This jaw closes a 600 V outdoor cable clamp from above. Datum: bolt axis at its joint face; x along the cables, z up, mm.

- Cables at y ±16.5; the main enters sideways from +y. Seal cradles: radius 6.3, 6 deep.
- Two blades, 2.5 thick, at x ±10.5; backs at z 14 to y ±7, 11 at ±16.5, 7 at ±21.5.
- An M8 bolt presses a 20.5 washer on top, at z 20, with 9 to 15 kN. The jaw tilts 22° toward the tap and 20° toward the main about z −7.
- Spring, 10 diameter, seated at z −6.
- Lower jaw, 31 x 48, plus two ledges on the tap side out to y −26.1; its face 25 to 4.7 below; it must not turn.
- End caps at either channel end: flange backs at x ±17.6, 1.8 thick, 21 wide (tap) or 23.6 (main), plus a 2 mm wing each side, snapping under z −4.7 and −2.
- Spacer stem at y −29: 17.6 widening to 20 over 2.3 depth, z −2 to −19.7. The spacer's lug stands on the lower jaw's ledges and holds the tap's channel open until tightening the bolt snaps it at its root.

Yearly need: 200,000.

The tilt shapes this jaw. Its crown is an arc of 27 mm radius about the tilt axis, so the washer stays square to the bolt. The bolt passage flares to a slot about 27 mm long where it leaves the curved back. Below, it continues as a sleeve with 1.4 mm walls, which guides the jaw on the bolt and seats the spring. The sleeve ends 6 mm below the face, so up to 19 mm of bolt is bare between it and the lower jaw's face.

Two flat tongues reach 37.5 mm down, so they still overlap the lower jaw by 12.5 mm when open. Being square to the cables, they stop turning but allow tilt.

On the tap side a skirt holds the spacer in a dovetail, with 5 mm between its inner face and the lower jaw's wall, and 2.9 mm at the ledges. On the main's side there is only a low rim, 2 mm below the face, so the cable can enter.

Flame-retardant, glass-filled polyamide is injection moulded with the pull along the bolt. Cap grooves, blade grooves and dovetail all run that way with draft. Notches and coring leave ribs over the blades.

CAD program (FreeCAD, mm):

```python
"""Upper jaw."""

import math

import FreeCAD as App
import Part
from FreeCAD import Vector

DRAFT = 0.5
PRESS = 0.08  # interference of a fit in plastic
CHANNEL_Y = 16.5
CRADLE_R, CRADLE_DEPTH = 6.3, 6
WALL = 3
BOLT_HOLE = 8.4
POCKET_W, POCKET_Y = 13.6, 6.5  # coring between the blades
NOTCH_W, NOTCH_PITCH = 4.2, 6.5
BLADE_T, BLADE_X = 2.5, 10.5
TEETH = 4
TOOTH_PITCH = 2.5
BLADE_Y = CHANNEL_Y + TEETH * TOOTH_PITCH / 2
GROOVE_DEPTH = 14
BLADE_BACK = [(BLADE_Y, 7), (16.5, 11), (7, GROOVE_DEPTH)]
UPPER_Y, UPPER_PARTING = 32.7, 4.5
CROWN, ARCH_R, ARCH_ANGLE, BROW_R = 20, 27, 24, 5
PIVOT_Z = CROWN - ARCH_R  # the arch is struck from the cables' centre, so the washer sits square as the jaw rocks
ROCK = (-20, 22)
EAR_X, EAR_Z = 21, -4.7
SHOULDER_X, SHOULDER_Z, CROWN_X = 14.4, 8.5, 12.2
SKIRT_X, SKIRT_Y, SKIRT_Z = 18.4, 29, -19.7  # its back stands 5 off the lower jaw's wall, to clear it at full rock
RIM_Z = -2  # low rim on the main's open side
EDGE_R = 0.8
UPPER_NOTCHES = [(9.6, 16.5), (8.8, 15.5), (7.6, 13.6)]  # inner end and floor, from the middle outward
DIMPLE_D, DIMPLE_Z, DIMPLE_DEPTH = 2.4, -1, 0.2
TONGUE_X, TONGUE_W, TONGUE_Z = 15.7, 12, -37.5
SEAT_X, KEYWAY_X, KEYWAY_W = 17.6, 15.6, 10  # the caps' seats
MOAT_X, MOAT_Y, MOAT_Z = 13.8, 24.6, 6  # coring round the blades' walls
ARCH_WALL = 3.5
RIB_W, RIB_POCKET, RIB_POCKET_Z = 14, 3, 2.5  # the rib over each tongue is cored
SLEEVE_Z, SLEEVE_WALL = -6, 1.4  # guides the jaw on the bolt and seats the spring
TAP_CAP = dict(y=-CHANNEL_Y, width=21, catch=EAR_Z, barb=0.7)
MAIN_CAP = dict(y=CHANNEL_Y, width=23.6, catch=RIM_Z, barb=0.5)
CAP_PLAY = 0.2
FLANGE_T, WING, WING_PLAY = 1.8, 2, 0.1  # wings run in the jaw's grooves and snap under them
SPACER_T = 2.3
STEM_W, STEM_Z, DOVETAIL = 20, -2, 1.2  # pressed into a dovetail in the skirt, which takes the lug's moment
BOLT_D = 8


def lean(height):
    return abs(height) * math.tan(math.radians(DRAFT))


def mirrored(half):
    """A whole outline from its right half."""
    return half + [(-u, v) for u, v in reversed(half)]


def frustum(width0, depth0, z0, width1, depth1, z1):
    """A block that is width0 x depth0 at z0 and width1 x depth1 at z1."""
    if z1 < z0:
        return frustum(width1, depth1, z1, width0, depth0, z0)
    block = Part.makeWedge(
        -width0 / 2, z0, -depth0 / 2, -depth1 / 2, -width1 / 2,
        width0 / 2, z1, depth0 / 2, depth1 / 2, width1 / 2,
    )
    return block.rotated(Vector(0, 0, 0), Vector(1, 0, 0), 90)


def drafted(width, depth, z0, z1, x=0, y=0, widen=False, corner=0):
    """A block that is width x depth at z0, and narrows or widens by the draft toward z1."""
    inset = lean(z1 - z0)
    if widen:
        return drafted(width + 2 * inset, depth + 2 * inset, z1, z0, x, y, corner=corner)
    if not corner:
        block = frustum(width, depth, z0, width - 2 * inset, depth - 2 * inset, z1)
        return block.translated(Vector(x, y, 0))
    # a cross of two blocks, with a quarter of a cone in each corner
    core_w, core_d = width - 2 * corner, depth - 2 * corner
    block = frustum(core_w, depth, z0, core_w, depth - 2 * inset, z1)
    parts = [frustum(width, core_d, z0, width - 2 * inset, core_d, z1)]
    r_low, r_high = (corner, corner - inset) if z0 < z1 else (corner - inset, corner)
    for k, (i, j) in enumerate([(1, 1), (-1, 1), (-1, -1), (1, -1)]):
        centre = Vector(i * core_w / 2, j * core_d / 2, min(z0, z1))
        cone = Part.makeCone(r_low, r_high, abs(z1 - z0), centre, Vector(0, 0, 1), 90)
        parts.append(cone.rotated(centre, Vector(0, 0, 1), 90 * k))
    return block.multiFuse(parts).removeSplitter().translated(Vector(x, y, 0))


def along_x(points, half):
    """A prism of (y, z) points that goes half each way along x."""
    outline = [Vector(-half, y, z) for y, z in points]
    return Part.Face(Part.makePolygon(outline + outline[:1])).extrude(Vector(2 * half, 0, 0))


def arch_z(y):
    """Height of the upper jaw's back: an arc that runs out in straight slopes."""
    a = math.radians(ARCH_ANGLE)
    if abs(y) < ARCH_R * math.sin(a):
        return PIVOT_Z + (ARCH_R**2 - y**2) ** 0.5
    return PIVOT_Z + ARCH_R / math.cos(a) - abs(y) * math.tan(a)


def grooves():
    """A jaw's two blade grooves: tight at the floor, which the blade's back bears on."""
    profile = along_x(mirrored([(BLADE_Y + lean(GROOVE_DEPTH), 0), *BLADE_BACK]), BLADE_X + BLADE_T)
    return [
        profile.common(drafted(BLADE_T - PRESS, 4 * BLADE_Y, GROOVE_DEPTH, 0, x, widen=True))
        for x in (-BLADE_X, BLADE_X)
    ]


def pockets(roof, boss):
    """The coring between a jaw's blades, under a roof of (y, z) points and round the bolt's boss."""
    end_y, end_z = roof[0]
    profile = [(end_y + lean(end_z), 0), *roof, (roof[-1][0] - lean(roof[-1][1]), 0)]
    pocket = along_x(profile, POCKET_W).common(drafted(POCKET_W, 4 * BLADE_Y, 0, CROWN))
    return [p.cut(boss) for p in (pocket, pocket.mirror(Vector(0, 0, 0), Vector(0, 1, 0)))]


def notches(sizes):
    """Six notches down each edge of a jaw's back, which leave ribs over the blades."""
    return [
        drafted(2 * x, NOTCH_W, floor, CROWN + 1, side * 2 * x, end * (k + 0.5) * NOTCH_PITCH, widen=True, corner=1)
        for k, (x, floor) in enumerate(sizes) for side in (-1, 1) for end in (-1, 1)
    ]


def bolt_slot(top, wall=0):
    """The upper jaw's bolt passage, flared across the cables so that the jaw can rock; with a wall, its sleeve."""
    sections = []
    for z in (SLEEVE_Z, top):
        front, rear = (
            BOLT_D / 2 / math.cos(math.radians(a)) + (z - PIVOT_Z) * math.tan(math.radians(abs(a))) for a in ROCK
        )
        r = BOLT_HOLE / 2 + wall + lean(z - SLEEVE_Z)
        y0, y1 = r - front - wall, rear + wall - r
        sections.append(Part.Wire([
            Part.LineSegment(Vector(r, y0, z), Vector(r, y1, z)).toShape(),
            Part.Arc(Vector(r, y1, z), Vector(0, y1 + r, z), Vector(-r, y1, z)).toShape(),
            Part.LineSegment(Vector(-r, y1, z), Vector(-r, y0, z)).toShape(),
            Part.Arc(Vector(-r, y0, z), Vector(0, y0 - r, z), Vector(r, y0, z)).toShape(),
        ]))
    return Part.makeLoft(sections, True, True)


def dovetail(z, play=0, spread=0):
    """The section of the spacer's stem at z, with its back on the skirt and its sides moved out by spread."""
    slope = DOVETAIL / SPACER_T
    half = [
        (STEM_W / 2 + play - slope * (v + SPACER_T) + spread * math.hypot(1, slope), v)
        for v in (-SPACER_T - spread, spread)
    ]
    outline = [Vector(x, v - SKIRT_Y, z) for x, v in mirrored(half)]
    return Part.makePolygon(outline + outline[:1])


def off(z):
    return lean(z - UPPER_PARTING)


# two tongues straddle the lower jaw and keep the jaws in line
tongues = along_x(mirrored([(TONGUE_W / 2 - lean(TONGUE_Z), TONGUE_Z), (TONGUE_W / 2, 0)]), EAR_X)
tongues = tongues.makeFillet(TONGUE_W / 2 - 1, [
    e for e in tongues.Edges if abs(e.CenterOfMass.z - TONGUE_Z) < 0.01 and e.Length > EAR_X
])
tongues = tongues.common(drafted(2 * SEAT_X, 2 * TONGUE_W, UPPER_PARTING, TONGUE_Z - 1))
tongues = tongues.fuse(drafted(2 * EAR_X, RIB_W, UPPER_PARTING, EAR_Z)).removeSplitter()
tongues = tongues.cut(drafted(2 * TONGUE_X, 2 * TONGUE_W, 0, TONGUE_Z - 1, widen=True))

moat = drafted(2 * TONGUE_X, 2 * (SKIRT_Y + off(0)), 0, MOAT_Z)
for width, depth, y in (
    (2 * MOAT_X, 2 * MOAT_Y, 0),  # the blades' walls
    *[(2 * EAR_X, KEYWAY_W + WALL, y) for y in (-CHANNEL_Y, CHANNEL_Y)],  # behind the keyways
):
    moat = moat.cut(drafted(width, depth, 0, MOAT_Z, y=y, widen=True))

# seen along the cables: arch, skirt and rim
arch_y = ARCH_R * math.sin(math.radians(ARCH_ANGLE))
brow_y = UPPER_Y - off(arch_z(UPPER_Y))
side_x = -EAR_X - 1
arch = Part.Arc(
    Vector(side_x, -arch_y, arch_z(arch_y)), Vector(side_x, 0, CROWN), Vector(side_x, arch_y, arch_z(arch_y))
).toShape()
outline = Part.makePolygon([Vector(side_x, y, z) for y, z in (
    (arch_y, arch_z(arch_y)), (brow_y, arch_z(brow_y)), (UPPER_Y, UPPER_PARTING),
    (UPPER_Y - off(RIM_Z), RIM_Z), (SKIRT_Y + off(RIM_Z), RIM_Z), (SKIRT_Y + off(0), 0),
    (-SKIRT_Y - off(0), 0), (-SKIRT_Y - off(SKIRT_Z), SKIRT_Z), (-UPPER_Y + off(SKIRT_Z), SKIRT_Z),
    (-UPPER_Y, UPPER_PARTING), (-brow_y, arch_z(brow_y)), (-arch_y, arch_z(arch_y)),
)])
jaw = Part.Face(Part.Wire([arch] + outline.Edges)).extrude(Vector(2 * (EAR_X + 1), 0, 0))
jaw = jaw.makeFillet(BROW_R, [
    e for e in jaw.Edges
    if abs(e.CenterOfMass.y) > SKIRT_Y and e.CenterOfMass.z > UPPER_PARTING + 1 and e.Length > EAR_X
])

# seen from the front: skirt, ears and shoulders
front = [Vector(x, -UPPER_Y - 1, z) for x, z in mirrored([
    (SKIRT_X - off(SKIRT_Z - 1), SKIRT_Z - 1), (SKIRT_X - off(EAR_Z), EAR_Z), (EAR_X - off(EAR_Z), EAR_Z),
    (EAR_X, UPPER_PARTING), (SHOULDER_X, SHOULDER_Z), (CROWN_X, CROWN + 1),
])]
jaw = jaw.common(Part.Face(Part.makePolygon(front + front[:1])).extrude(Vector(0, 2 * (UPPER_Y + 1), 0)))
jaw = jaw.makeFillet(EDGE_R, [
    e for e in jaw.Edges if e.CenterOfMass.z > SHOULDER_Z + 0.1 and abs(e.CenterOfMass.x) > BLADE_X
])
plan = [drafted(2 * EAR_X, 2 * UPPER_Y, UPPER_PARTING, z, corner=EDGE_R) for z in (SKIRT_Z - 1, CROWN + 1)]
jaw = jaw.common(plan[0].fuse(plan[1]).removeSplitter())
jaw = jaw.fuse(tongues).removeSplitter()

# the two cable cradles
jaw = jaw.cut([
    Part.makeCylinder(CRADLE_R, 2 * (EAR_X + 1), Vector(-EAR_X - 1, y, CRADLE_DEPTH - CRADLE_R), Vector(1, 0, 0))
    for y in (-CHANNEL_Y, CHANNEL_Y)
])

# a seat at each end of each channel: room for the cup, grooves for the wings, a keyway, and room for the barbs
for cap in (TAP_CAP, MAIN_CAP):
    for side in (-1, 1):
        for x0, x1, width, z0, ends in (
            (SEAT_X, EAR_X + 1, cap["width"] + 2 * CAP_PLAY, UPPER_PARTING, (SHOULDER_Z, EAR_Z - 1)),
            (SEAT_X, SEAT_X + FLANGE_T + WING_PLAY, cap["width"] + 2 * (WING + WING_PLAY), UPPER_PARTING, (SHOULDER_Z, EAR_Z - 1)),
            (KEYWAY_X, EAR_X, KEYWAY_W, UPPER_PARTING, (SHOULDER_Z, EAR_Z - 1)),
            (SEAT_X - off(cap["catch"]), EAR_X + 1, cap["width"] + 2 * (WING + cap["barb"] + CAP_PLAY), cap["catch"], (SKIRT_Z - 1,)),
        ):
            jaw = jaw.cut([drafted(x1 - x0, width, z0, z, side * (x0 + x1) / 2, cap["y"], widen=True) for z in ends])
jaw = jaw.removeSplitter()

jaw = jaw.cut(notches(UPPER_NOTCHES))
jaw = jaw.cut(grooves())
jaw = jaw.cut(pockets([(y, arch_z(y) - ARCH_WALL) for y in (MOAT_Y + 1, arch_y, POCKET_Y)], bolt_slot(CROWN, WALL)))
jaw = jaw.cut(moat)
rib_y = (TAP_CAP["width"] - MAIN_CAP["width"]) / 4
jaw = jaw.cut([drafted(RIB_POCKET, RIB_POCKET, EAR_Z, RIB_POCKET_Z, side * (EAR_X - 1), rib_y) for side in (-1, 1)])
jaw = jaw.fuse(bolt_slot(1, SLEEVE_WALL)).removeSplitter()
jaw = jaw.cut(bolt_slot(CROWN + 1))

# the spacer's dovetail, tight at its end
jaw = jaw.cut(Part.makeLoft([
    dovetail(STEM_Z, -PRESS / 2), dovetail(SKIRT_Z, -PRESS / 2, lean(SKIRT_Z - STEM_Z))
], True, True))
jaw = jaw.cut(Part.makeCone(
    DIMPLE_D / 2, DIMPLE_D / 2 + DIMPLE_DEPTH * math.tan(math.radians(60)), DIMPLE_DEPTH,
    Vector(0, DIMPLE_DEPTH - UPPER_Y, DIMPLE_Z), Vector(0, -1, 0),
))

result = jaw.removeSplitter()
Part.show(result)
```
